- A robot's hip roll drive hangs in a fork. This part closes the fork's rear and carries the drive's far end.
- Datum: the roll axis; y points away from the fork's base, z runs across, and x = 0 is the fork's rear face.
- Bearing to hold: 35 × 55 × 10 mm, on the axis, with its front flush with x = 0.
- Fork's rear face: y = −68 to −42, z = ±45, less a round hollow of 58.5 mm radius about the axis, in which the drive turns. It offers four M5 threads at (−61, ±38) and (−60.5, ±26), and two 6 mm dowels at (−52, ±38.5), which stand out 11 mm.
- A cable leaves the fork in a groove 11 mm wide at z = 0, y = −68 to −60. It must pass, and be clipped to the part's rear near y = −34. The clip has one M3 screw, 10 mm beside the cable.
- The right fork is the left one turned over; one part must suit both.
- Room: 15 mm behind the fork's face for the part itself; the screws' heads, the cable and its clip have their own room behind it.
- Peak load: 4.1 kN along z at the bearing, either way.
- 8 a year, outdoors in dry weather.

The bearing's load acts 52 mm from the dowels, so the part is a short, stiff bracket in its own plane. An 11 mm plate of 7075-T6, milled, takes the 10 mm bearing with a 1 mm lip behind it.

The web is 48 mm wide. Where it leaves the foot, 4.1 kN × 39 mm on 48 × 11 mm gives 38 MPa. Around the bearing there is a 5.5 mm wall, blended into the web with 8 mm radii.

The foot spreads to z = ±45, to reach the dowels. They take the load and its moment: 2.8 kN along y and 2.05 along z, 3.4 kN each, or 52 MPa on the holes' walls. The four screws only clamp.

A slot 11 mm wide, open at the foot's edge, lets the cable out. The part is symmetrical about z = 0, so it fits both forks. For the same reason there are two M3 threads for the clip, at z = ±10; each side uses one.

The part in OpenSCAD (millimetres):

```openscad
// Hip rear arm. Carries the roll drive's far end on a ball bearing. Here the fork's rear face lies at x = -55, not at 0.

$fn = 96;
eps = 0.01;

TIGHT = 0.02;  // comes off the hole of a pressed pin, and goes on the hole that it slides into
PRESS = 0.01;  // a ball bearing's interference, on its journal and in its seat
LEAD = 0.5;  // lead-in chamfer
M5_CLEARANCE = 5.5;

FORK_REACH = 68;  // roll axis to pitch flange
ROLL_FRONT = 35;  // x of the roll housing's front
ROLL_CUP_END = 85;
CAP_T = 4;
ROLL_BACK = ROLL_FRONT - ROLL_CUP_END - CAP_T;
ARM_REAR = ROLL_BACK - 1;
REAR_ARM_T = 11;
FORK_HALF = 45;
FORK_SCREWS = [for (p = [[-61, 38], [-60.5, 26]], s = [1, -1]) [p[0], s * p[1]]];
FORK_DOWELS = [[-52, 38.5], [-52, -38.5]];
FORK_DOWEL_D = 6;
HIP_BEARING = [35, 55, 10];  // bore, outside diameter, width
CLIP_FOOT = 10;
ARM_CLIP = [-34, 0];

FLANGE_EDGE = -45;  // y of the flange's inner face
WEB_HALF = 24;

back = ARM_REAR - REAR_ARM_T;

// Rounds the inside corners of a flat shape.
module fillet_inside(radius) {
    offset(r = -radius) offset(delta = radius) children();
}

module flange() {
    hull() for (s = [1, -1]) {
        translate([-FORK_REACH + 2, s * (FORK_HALF - 2)]) circle(2);
        translate([FLANGE_EDGE - 4, s * (FORK_HALF - 4)]) circle(4);
    }
}

module web_and_ring() {
    fillet_inside(8) {
        translate([FLANGE_EDGE - 5, -WEB_HALF]) square([5 - FLANGE_EDGE, 2 * WEB_HALF]);
        circle(HIP_BEARING[1] / 2 + 5.5);
    }
}

// Slot of the given overall length and width, centred on the origin.
module slot(length, width) {
    hull() for (s = [1, -1])
        translate([s * (length - width) / 2, 0]) circle(d = width);
}

module shape() {
    difference() {
        fillet_inside(6) {
            flange();
            web_and_ring();
        }
        translate([-FORK_REACH, 0]) slot(28, 11);
    }
}

// Round holes through the plate.
module plain_holes(places, d, depth) {
    for (p = places)
        translate([p[0], p[1], -eps]) cylinder(d = d, h = depth + 2 * eps);
}

// Cutter for a ball bearing's seat, with a lip behind it; its mouth is at z = 0.
module bearing_seat(bearing, lip, depth) {
    outside = bearing[1];
    width = bearing[2];
    seat = outside - PRESS;
    rotate_extrude() polygon([
        [0, eps],
        [seat / 2 + LEAD, eps],
        [seat / 2 + LEAD, 0],
        [seat / 2, -LEAD],
        [seat / 2, -width],
        [outside / 2 - lip, -width],
        [outside / 2 - lip, -depth - eps],
        [0, -depth - eps]
    ]);
}

// Drawn flat, with x along the arm's y and z along its x.
module arm() {
    difference() {
        linear_extrude(REAR_ARM_T) shape();
        translate([0, 0, REAR_ARM_T]) bearing_seat(HIP_BEARING, 2, REAR_ARM_T);
        plain_holes(FORK_SCREWS, M5_CLEARANCE, REAR_ARM_T);
        plain_holes(FORK_DOWELS, FORK_DOWEL_D + TIGHT, REAR_ARM_T);
        plain_holes([for (z = [-CLIP_FOOT, CLIP_FOOT]) [ARM_CLIP[0], z]], 3, REAR_ARM_T);  // tapped M3
    }
}

translate([back, 0, 0]) rotate([90, 0, 90]) arm();
```
